- Guides a piston that displaces mineral oil in a metering pump. Datum: top face of the mounting plate, z = 0, on the cylinder's axis.
- Hangs through a 38.5 mm hole in the plate. The pump body above has a recess 42 mm across and 3 mm deep, which closes over its upper end and clamps it.
- The joint to that body must hold oil at 8 bar.
- The piston's seal and wear ring suit a 30 mm bore. They enter from below, and the wear ring's lower edge comes down to z = -28.95.
- A moving arm rises to z = -31.5.
- Slow strokes of 23 mm in clean oil; resist solvent may reach it if a diaphragm leaks.
- 600 a year.

A smooth, round 30 mm bore matters most, so the cylinder is turned and bored from 316L hollow bar in one chucking, then honed. 316L also stands the solvent from a leaking diaphragm.

Length follows from the moving parts. The lower end is at z = -31, 0.5 mm clear of the arm. Its last 2 mm open from 30 to 31.2 mm, so the piston's seal slides in without being cut. The wear ring stops just above that taper.

A collar of 41.9 x 3 mm sits on the plate and fills the pump body's recess, so the body clamps the cylinder without screws of its own. A rebate round the collar's top, 1.2 mm high, takes an O-ring of 1.5 mm cord, squeezed 20%. The wall is 4 mm; at 8 bar its hoop stress is 0.8 x 30 / (2 x 4) = 3 MPa.

CAD program (OpenSCAD, mm):

```openscad
// Cylinder.

$fn = 96;

BORE = 30;
CYL_D = 38;
CYL_L = 34;
COLLAR_D = 42;
COLLAR_T = 3;

// Revolves an outline of [diameter, z] about z.
module turned(points) {
    rotate_extrude()
        polygon([for (p = points) [p[0] / 2, p[1]]]);
}

turned([
    // bore, widened at the lower end
    [BORE, COLLAR_T],
    [BORE, COLLAR_T - CYL_L + 2],
    [BORE + 1.2, COLLAR_T - CYL_L],
    // body
    [CYL_D, COLLAR_T - CYL_L],
    [CYL_D, 0],
    // collar, stepped at the top
    [COLLAR_D - 0.1, 0],
    [COLLAR_D - 0.1, COLLAR_T - 1.2],
    [COLLAR_D - 4, COLLAR_T - 1.2],
    [COLLAR_D - 4, COLLAR_T]
]);
```
